- Driven wheel of a toy robot that weighs up to 2.4 N and stands on two of them.
- Datum: the rim's inner face, z = 0, with z outward along the axle.
- Axle: 2 mm steel, knurled to 2.06 mm, ending at z = 4.0. Its other end can be supported during assembly. The wheel must not slip on it.
- Tyre: soft, 5 mm wide, moulded 24 mm across with a bore of 19.4 mm, with a groove 1.2 mm wide and 0.8 mm deep round its middle.
- Gearbox face at z = -0.95 round the axle; the head of a gearbox screw at z = -0.44, beside the rim and tyre; pod wall at z = 5.7; the opening narrows to 24.9 mm across at the wheel's outer face.
- Torque: 10 mN m running, 80 mN m when a child holds the wheel.
- Indoor floors.
- 200,000 a year, two in each robot.

The torque of a held wheel sets the hub. At the axle's 1 mm radius, 80 mN m is 80 N; over 4.1 mm of engagement (the bore's 4.6 mm less its lead-in and the axle's chamfer) that is 80 / (2π × 4.1) = 3.1 MPa of shear, which ABS carries easily. The bore is 1.98 mm, only 1 % tight on the plain 2 mm axle, so that the hub's 1.3 mm wall does not split. The knurl's crests are 4 % over the bore; they bite 0.04 mm into the wall and do the driving.

The bore is blind and its floor is at z = 4.0. The worker presses until the axle bottoms, and the wheel is then in place without a gauge. The hub starts at z = -0.6 and leaves 0.35 mm to the gearbox.

The rim is 20 mm across, so the tyre sits stretched by 3 %. A rib in the middle, 1 mm wide and 0.7 mm high, enters the tyre's groove and keeps it from walking off. A central web of 1.5 mm joins hub and rim. That makes the wheel nearly symmetrical, and the mould parts at the rib.

CAD program (FreeCAD, mm):

```python
"""Wheel. Hub, web, and a rim with a rib that keeps the tyre on; z runs outward from the rim's inner face. The axle ends on the floor of a blind bore."""

import FreeCAD as App
import Part
from FreeCAD import Vector

RIM_D = 20
WHEEL_X = 5.5
WHEEL_W = 5
WHEEL_HUB, WHEEL_WEB, RIM_RIB_W, RIM_RIB_H = (-0.6, 5), 1.5, 1, 0.7
PRESS_BORE = 0.99  # of the shaft: a light press, so that the hub does not split; the knurl carries the torque
AXLE_D = 2
AXLE_X = -8.5
AXLE_L = 18


def turned(profile):
    """A body of revolution from its (radius, height) corners about z."""
    points = [Vector(x, 0, z) for x, z in profile]
    face = Part.Face(Part.makePolygon(points + points[:1]))
    return face.revolve(Vector(0, 0, 0), Vector(0, 0, 1), 360)


def pin_seat(at, d, depth, lead=0.2):
    """A hole for a pin or shaft, with its lead-in."""
    return turned([(0, 0), (d / 2 + lead, 0), (d / 2, lead), (d / 2, depth), (0, depth)]).translated(at)


r, (low, high), middle = RIM_D / 2, WHEEL_HUB, WHEEL_W / 2
inner = [(2.4, middle - WHEEL_WEB / 2), (r - 1.4, middle - WHEEL_WEB / 2), (r - 1.3, 0), (r - 0.35, 0), (r, 0.4),
         (r, middle - RIM_RIB_W / 2), (r + RIM_RIB_H, middle - RIM_RIB_W / 2 + 0.1)]
wheel = turned([(0, low), (2.3, low), *inner, *((x, WHEEL_W - z) for x, z in reversed(inner)), (2.35, high), (0, high)])
wheel = wheel.cut(pin_seat(Vector(0, 0, low), AXLE_D * PRESS_BORE, AXLE_X + AXLE_L - WHEEL_X - low, 0.3))

result = wheel
Part.show(result)
```
